- Cross shaft that passes the torque of two motors to the two chains of a robot's arm. Positions are to each side of its middle.
- Chain sprockets at 62, bored to suit the shaft; their pitch radius is 18.4, so the shaft may be up to about 22 across there.
- Bought gears from 110 to 123.5, and bought bearings from 123.5 to 131.75, all with half inch (12.7) hex bores.
- A screw and washer at each end hold the stack together.
- Each chain pulls with 0.69 kN rated and 1.9 kN peak. Each gear feeds in up to 35 N m.
- The bearings should not be tilted by more than about 0.2 degrees at the rated load.
- Number: two a year.

The chains pull 66 mm inboard of the bearings' middles, so the peak moment is 1,900 x 0.066 = 125 N m. Half inch hex all through, with a modulus of 213 mm³, would see 587 MPa. Even in steel it would tilt its bearings by about 0.75 degrees at the rated load.

So the middle is 20 mm hex: 150 MPa at the peak and 0.14 degrees at the rated load. Only outside 110 mm, where the bought gears and bearings sit, does it come down to 12.7 mm hex. There the lever is 18 mm, and bending and torque from the chains together make about 220 MPa. That rules out mild steel for a part that reverses, and suits 42CrMo4 bought already quenched and tempered.

Each end is turned down, milled to the small hex and tapped M6. The step gives the gear a shoulder. The total length is 263.5 mm, flush with the bearings' outer faces. The steel is blackened against rust.

CAD program (FreeCAD, mm):

```python
"""Jack shaft. Thick where the chains pull on it, and milled down to half inch hex for its gears and bearings."""

import math
import FreeCAD as App
import Part
from FreeCAD import Vector

HEX = 12.7
JACK_HEX = 20
PLATE = 5
HEX_BEARING = dict(outside=28.575, flange=31.1, bore=None, depth=6.5)  # FR8 flanged bearing with a hex bore
LEAD_IN = 0.4  # chamfer at the mouth of a seat and on the end of a shaft
RING_PROUD = 0.25  # the inner ring stands proud of the outer one on the plain side
RING = HEX_BEARING["depth"] + RING_PROUD
SHAFT_THREAD = (6, 1, 13, 17)
TOWER_IN = 130
ARM_GEAR_Y = 110


def polar(r, angle, z=0):
    return Vector(r * math.cos(math.radians(angle)), r * math.sin(math.radians(angle)), z)


def hexagon(across, z):
    points = [polar(across / math.sqrt(3), 60 * k, z) for k in range(6)]
    return Part.Face(Part.makePolygon(points + points[:1]))


def disc(d, z0, z1):
    return Part.makeCylinder(d / 2, abs(z1 - z0), Vector(0, 0, min(z0, z1)))


def prism(across, z0, z1):
    return hexagon(across, z0).extrude(Vector(0, 0, z1 - z0))


def lathed(points):
    """A solid of revolution about z from its corners (r, z)."""
    corners = [Vector(r, 0, z) for r, z in points]
    face = Part.Face(Part.makePolygon(corners + corners[:1]))
    return face.revolve(Vector(0, 0, 0), Vector(0, 0, 1), 360)


def tapped(thread, z, way):
    size, pitch, deep, drilled = thread
    return [disc(size, z, z + way * deep), disc(size - pitch, z + way * deep, z + way * drilled)]


def chamfered_hex(across, z0, z1):
    end, run = across / 2 - LEAD_IN, 3
    return prism(across, z0, z1).common(
        lathed([(0, z0), (end, z0), (end + run, z0 + run), (end + run, z1 - run), (end, z1), (0, z1)])
    )


end = TOWER_IN - PLATE + RING
bar = prism(JACK_HEX, -ARM_GEAR_Y, ARM_GEAR_Y).fuse(chamfered_hex(HEX, -end, end)).removeSplitter()

result = bar.cut(tapped(SHAFT_THREAD, -end, 1) + tapped(SHAFT_THREAD, end, -1)).removeSplitter()
Part.show(result)
```
